This is the front leg of a spraying drone, splayed outward by 20 degrees; 4,000 a year. Positions count along the leg from the skid's axis. Four fittings with 18.1 mm bores hold it, each with an M4 cross bolt. The skid's tee seats its lower end at 13 and has its bolt at 32, in the plane of the splay. The other bolts are square to that plane: a cross brace at 87.8, a clamp that carries the tank at 304.9, and the hub's socket at 546.3, which seats the upper end at 567. The clamp's lower mouth is at 294. In a hard landing the foot is pushed up with 290 N. Mud, spray and sun reach it, and it should be cheap to replace after a crash.

The bores settle the outside at 18 mm, and the seats settle the length at 554 mm. What remains is the wall and the metal. A straight drawn tube in 6061-T6, sawn and drilled in a jig, is the cheapest spare there can be.

The worst bending is at the mouth of the tank's clamp. The foot lies 294 x sin 20 = 100 mm outside it, so 290 N gives 29 N m. With a 1.5 mm wall the tube has a section modulus of 296 mm3, and the stress is 98 MPa against a yield of about 276. That leaves something for a landing on two feet, which doubles it.

The upper three holes are square to the plane of the splay, so they lie where this bending stress is near zero. The lowest is turned by 90 degrees and does lie in the stressed fibres, but so near the foot the moment is only about 3 N m. All are 4.2 mm. Anodising protects the tube inside and out.

The model, in CadQuery:

```python
"""Front leg."""

import math
import cadquery as cq

ARM_Z = 582
ROOT_H = 40
PLATE_T = 2
PLATE_OUT = ROOT_H / 2 + PLATE_T
PAD_D = 35
LEG_D = 18
LEG_WALL = 1.5
LEG_SPLAY = 20
LEG_ENDS = (13, 567)
BOLT_D = 4.2
SKID_TEE_BOLT = 32
BRACE_Z = 100
LEG_SOCKET_BOLT = 31
TANK_CLAMP_BOLT = 16
BAR = (30, 224, 4)
TANK_ROUND = 8
TANK_PARTING = 333
INSERT_FLANGE = (13, 2)
LEDGE_Z = TANK_PARTING - TANK_ROUND


def cos(angle):
    return math.cos(math.radians(angle))


def along_leg(z):
    return (z - PAD_D / 2) / cos(LEG_SPLAY)


def tube(d, wall, start, end):
    return (
        cq.Workplane("XY")
        .workplane(offset=start)
        .circle(d / 2)
        .circle(d / 2 - wall)
        .extrude(end - start)
    )


def cross_holes(plane, stations):
    return (
        cq.Workplane(plane)
        .pushPoints([(0, z) for z in stations])
        .circle(BOLT_D / 2)
        .extrude(LEG_D, both=True)
    )


BAR_Z = LEDGE_Z - INSERT_FLANGE[1] - BAR[2]

BOLT_STATIONS = (
    along_leg(ARM_Z - PLATE_OUT) - LEG_SOCKET_BOLT,
    along_leg(BAR_Z) - TANK_CLAMP_BOLT,
    along_leg(BRACE_Z),
)

result = (
    tube(LEG_D, LEG_WALL, *LEG_ENDS)
    .cut(cross_holes("YZ", [SKID_TEE_BOLT]))
    .cut(cross_holes("XZ", BOLT_STATIONS))
)
```
